- Front housing over live parts of a wall-mounted drive; 20,000 a year. With film, lids and terminals in place, no 12 mm finger may reach them.
- Datum: centre of the heat sink's face; z forward, mm.
- Sink 105.6 × 147; M4 threads at (±47.75, ±67.5).
- Four warm capacitors, 25.8 across, tops z 52.6, x 35.8, y 40.4 to -39.1; they need air.
- Control board, front z 37.55, screwed from behind at (-44.8, -48), (8.2, -38.4), (0, -14.3), (-30, 46), (16, 46).
- Display 39 × 13 at (0, 27); five 3 mm lamps, y 38, pitch 8.2.
- Key plungers, tops z 58.55: x 0 and ±17.4 at y 10.3 and -1.7; (±13.3, -14.3).
- Glued film 58.4 × 62.4 × 0.254 at (0, 10.6), keys 12.3 × 8.8 raised 0.6; filter 46 × 22.4 × 0.254 beneath, at (0, 29.5).
- Control terminals 38.1 × 15 at (-19.3, -45.5), wires downward.
- Snap lids at x 20.5, both ends: 29 wide, 30.6 over the barbs at z 24.5, arm tips at z 22.5, front at z 37; wires pass below.
- Labels 40 × 15, 30 × 13.

The many openings and posts suit a moulding, and live parts inside call for a V0 grade of PC-ABS. Walls are mostly 2 mm, drafted 2° outside.

The front stands at z 58.5, which leaves 3.9 mm over the capacitor sleeves. A recess 0.4 mm deep takes the film: its raised keys then clear the plungers by 0.15 mm. Each key has an opening under its whole area.

Eight vents a side, 3.4 mm wide, wrap over the front edge. The wall behind them leans 3°, so the mould halves meet there and no slide is needed.

Both ends step down to z 37 for the terminals. Each lid drops into a mouth 29.4 mm wide, where two ribs locate it, and its barbs catch under the side walls at z 25. Five posts, 19 mm long, carry the board. The corner screws sit in deep recesses on a 4.5 mm floor, so M4 × 10 screws are enough. Thin skirts lap 2.5 mm over the sink.

CAD program (build123d, mm):

```python
"""Cover."""

from functools import cache
from math import tan, radians
from build123d import *

WIDTH = 126
HEIGHT = 147
COVER_W, COVER_H, COVER_D, WALL, DRAFT, EDGE_R = 108, 146.5, 58.5, 2, 2, 1
SHOULDER, RAISED_Y = 37, 56.2
SKIRT_T, SKIRT_H = 0.8, 2.5
CORNER, CORNER_R, CORNER_FLOOR, COVER_SCREWS = (41.5, 61.5), 4, 4.5, (95.5, 135)
VENTS, VENT_PITCH, VENT_Y, VENT_W, VENT_X, VENT_FLOOR = 8, 8, -8.8, 3.4, 49.5, 39.5
CAP_ROOM = (3.1, 46, -53.5, 54.8)  # the end walls are thinner beside the capacitors
PANEL, PANEL_Y, PANEL_DEEP = (59, 63), 10.6, 0.4
WINDOW = (41.4, 13.6)
WINDOW_Y = 27
FILTER = (46, 22.4)
FILTER_Y = 29.5
FILM = 0.254
KEYS = [(x, y) for y in (10.3, -1.7) for x in (-17.4, 0, 17.4)] + [(-13.3, -14.3), (13.3, -14.3)]
KEY, KEY_R, KEY_RISE = (12.3, 8.8), 1.4, 0.6
KEY_GAP = 0.15
WINDOW_PLAY = 0.6
LAMPS = [(8.2 * k, 38) for k in range(-2, 3)]
SPARE_AT, SPARE_D = (38.5, -46), 2.6
SPARE_DEEP, SPARE_FLOOR = 3, 1.2  # blind, as a capacitor stands behind it
NOTCH_X, NOTCH_Y, NOTCH_SILL, NOTCH_STEP, GROOVE_Y = (-39.2, 1.1), -36.6, -53.4, (-40.6, -46.4), -42
LID_X, MOUTH_W, MOUTH_FLOOR, RELIEF = 20.5, 29.4, 17, 1.5  # the lower wire slot is like the upper
POSTS, POST_D, PILOT = [(-44.8, -48), (8.2, -38.4), (0, -14.3), (-30, 46), (16, 46)], 5.8, 2.3
LID_T = 1.6
LID_H = 12.5
RIB_Y = (65.6, 67.2)
RIB_W = 1.9
BARB = 0.8
BARB_BACK = 55
LID_Z = SHOULDER - LID_H
CATCH_Z = LID_Z + BARB / tan(radians(BARB_BACK))
SWITCH_H = 21
CONTROL_TOP = COVER_D - PANEL_DEEP + KEY_RISE - KEY_GAP - SWITCH_H
UP = (Align.CENTER, Align.CENTER, Align.MIN)
DOWN = (Align.CENTER, Align.CENTER, Align.MAX)


def patch(x0, x1, y0, y1, radius=0):
    """A rectangle by its edges, as a face to add to a sketch."""
    with BuildSketch(mode=Mode.PRIVATE) as sketch:
        with Locations(((x0 + x1) / 2, (y0 + y1) / 2)):
            Rectangle(abs(x1 - x0), abs(y1 - y0))
        if radius:
            fillet(sketch.vertices(), radius)
    return sketch.sketch


def prism(face, z0, z1, taper=0):
    """The face at z0, drawn to z1; it narrows on the way by the taper."""
    with BuildPart(mode=Mode.PRIVATE) as body:
        way = (0, 0, 1 if z1 > z0 else -1)
        extrude(face.moved(Pos(Z=z0)), amount=abs(z1 - z0), dir=way)
        if taper:
            draft(body.faces().filter_by(Axis.Z, reverse=True), Plane((0, 0, z0), z_dir=way), taper)
    return body.part


COVER_HOLES = [(s * COVER_SCREWS[0] / 2, t * COVER_SCREWS[1] / 2) for s in (-1, 1) for t in (-1, 1)]


def cover_form(inset):
    """The stepped body with its four screw recesses: the outside at 0, the room inside at one wall."""
    with BuildPart(mode=Mode.PRIVATE) as form:
        add(prism(patch(inset - COVER_W / 2, COVER_W / 2 - inset, inset - COVER_H / 2, COVER_H / 2 - inset), 0, COVER_D - inset, DRAFT))
        for t in (-1, 1):
            add(prism(patch(-WIDTH, WIDTH, t * (RAISED_Y - inset), t * HEIGHT), SHOULDER - inset, COVER_D, -DRAFT), mode=Mode.SUBTRACT)
            for s in (-1, 1):
                recess = patch(s * (CORNER[0] - inset), s * WIDTH, t * (CORNER[1] - inset), t * HEIGHT, CORNER_R + inset)
                add(prism(recess, SHOULDER, 0 if inset else CORNER_FLOOR, DRAFT), mode=Mode.SUBTRACT)
        if not inset:
            fillet([e for e in form.edges() if e.center().Z > 0], EDGE_R)
        relief = patch(LID_X - MOUTH_W / 2 - inset, LID_X + MOUTH_W / 2 + inset, -HEIGHT, RELIEF + inset - RAISED_Y)
        add(prism(relief, SHOULDER - inset, COVER_D, -DRAFT), mode=Mode.SUBTRACT)
    return form.part


def vent_lean():
    """Behind the vents the wall leans 3 degrees, so that the halves of the mould shut off on it."""
    reach = VENTS * VENT_PITCH / 2 + abs(VENT_Y)
    return prism(patch(VENT_X, WIDTH, -reach, reach), COVER_D, CATCH_Z, 3)


@cache
def cover_outside():
    """The cover before it is hollowed, with every opening that is sunk from the front."""
    floor = COVER_D - PANEL_DEEP
    left, right = LID_X - MOUTH_W / 2, LID_X + MOUTH_W / 2
    with BuildPart(mode=Mode.PRIVATE) as outside:
        add(cover_form(0))
        # Panel recess, filter seat, window, an opening under the whole of each key, lamp holes and the spare hole
        with Locations((0, PANEL_Y, COVER_D)):
            Box(*PANEL, PANEL_DEEP, align=DOWN, mode=Mode.SUBTRACT)
        with Locations((0, FILTER_Y, floor)):
            Box(FILTER[0] + 0.4, FILTER[1] + 0.4, FILM, align=DOWN, mode=Mode.SUBTRACT)
        with BuildSketch(Plane.XY.offset(COVER_D)):
            with Locations((0, WINDOW_Y)):
                Rectangle(WINDOW[0] + 2 * WINDOW_PLAY, WINDOW[1] + 2 * WINDOW_PLAY)
            with Locations(*KEYS):
                RectangleRounded(*KEY, KEY_R)
            with Locations(*LAMPS):
                Circle(3.6 / 2)
        extrude(amount=-WALL, mode=Mode.SUBTRACT)
        with Locations((*SPARE_AT, COVER_D)):
            Cone(SPARE_D / 2 - 0.05, SPARE_D / 2, SPARE_DEEP, align=DOWN, mode=Mode.SUBTRACT)
            CounterSinkHole(SPARE_D / 2, SPARE_D / 2 + 0.4, 0.5, 90)
        with Locations(*[(x, y, 0) for x, y in COVER_HOLES]):
            Cone(4.5 / 2, 4.7 / 2, CORNER_FLOOR, align=UP, mode=Mode.SUBTRACT)
        # Vents wrap the front edges
        with BuildPart(mode=Mode.PRIVATE) as vent:
            add(prism(patch(VENT_X, WIDTH / 2, -VENT_W / 2, VENT_W / 2), COVER_D, VENT_FLOOR, 1))
            add(vent_lean(), mode=Mode.INTERSECT)
        with Locations((0, VENT_Y)), GridLocations(0, VENT_PITCH, 1, VENTS), PolarLocations(0, 2):
            add(vent.part, mode=Mode.SUBTRACT)
        # Notch for the control terminals
        add(prism(patch(*NOTCH_X, -HEIGHT / 2, NOTCH_Y), COVER_D, SHOULDER, 1), mode=Mode.SUBTRACT)
        add(prism(patch(NOTCH_STEP[0], NOTCH_X[0] + 1, -HEIGHT / 2, NOTCH_STEP[1]), COVER_D, SHOULDER, 1), mode=Mode.SUBTRACT)
        add(prism(patch(NOTCH_X[0] - 0.8, NOTCH_X[1] + 0.8, GROOVE_Y - 1.3, GROOVE_Y + 1.3), COVER_D, COVER_D - 6, 1), mode=Mode.SUBTRACT)
        # Mouths of the power terminals: a ledge under the lid, two ribs that locate it, and the wire slot
        for t in (-1, 1):
            add(prism(patch(left, right, t * RAISED_Y, t * HEIGHT), SHOULDER + EDGE_R, SHOULDER - LID_T, 0.5), mode=Mode.SUBTRACT)
            for y0, y1 in ((RAISED_Y + 1, RIB_Y[0]), (RIB_Y[1], HEIGHT)):
                add(prism(patch(left, right, t * y0, t * y1), SHOULDER + EDGE_R, LID_Z, 0.5), mode=Mode.SUBTRACT)
            add(prism(patch(left + RIB_W, right - RIB_W, t * (RIB_Y[0] - 1), t * HEIGHT), SHOULDER, MOUTH_FLOOR, 2), mode=Mode.SUBTRACT)
    return outside.part


with BuildPart(mode=Mode.PRIVATE) as room:
    add(cover_form(WALL))
    with PolarLocations(0, 2):
        add(vent_lean(), mode=Mode.SUBTRACT)
    add(prism(patch(*CAP_ROOM), SHOULDER - WALL, COVER_D - WALL, DRAFT))
    # Walls round the control terminals, which end just over the control board, and round the lids
    for left, top in ((NOTCH_X[0], NOTCH_Y + 1.2), (NOTCH_STEP[0], NOTCH_STEP[1] + WALL)):
        add(prism(patch(left - WALL, NOTCH_X[1] + WALL, -HEIGHT, top), CONTROL_TOP + 0.5, COVER_D, -1), mode=Mode.SUBTRACT)
    add(prism(patch(NOTCH_STEP[0] - WALL, NOTCH_X[1] + WALL, -HEIGHT, NOTCH_SILL), SHOULDER - WALL, COVER_D, -1), mode=Mode.SUBTRACT)
    for t in (-1, 1):
        pocket = patch(LID_X - MOUTH_W / 2 - 1.4, LID_X + MOUTH_W / 2 + 1.4, t * (RAISED_Y - 0.8), t * HEIGHT)
        add(prism(pocket, CATCH_Z, SHOULDER - WALL, -1), mode=Mode.SUBTRACT)
    with Locations((*SPARE_AT, COVER_D)):
        Cone(SPARE_D / 2 + SPARE_FLOOR, SPARE_D / 2 + SPARE_FLOOR + 0.1, SPARE_DEEP + SPARE_FLOOR, align=DOWN, mode=Mode.SUBTRACT)
    # Posts for the control board
    post_h = COVER_D - WALL - CONTROL_TOP
    with Locations(*[(x, y, CONTROL_TOP) for x, y in POSTS]):
        Cone(POST_D / 2, POST_D / 2 + 0.2, post_h, align=UP, mode=Mode.SUBTRACT)
        Cone(PILOT / 2 + 0.05, PILOT / 2 - 0.1, post_h - 0.5, align=UP)
with BuildPart() as cover:
    add(cover_outside())
    add(room.part, mode=Mode.SUBTRACT)
    # Skirts lap over the walls of the heat sink
    with GridLocations(COVER_W - SKIRT_T, 0, 2, 1):
        Box(SKIRT_T, COVER_H - 2 * EDGE_R, SKIRT_H, align=DOWN)

result = cover.part
```
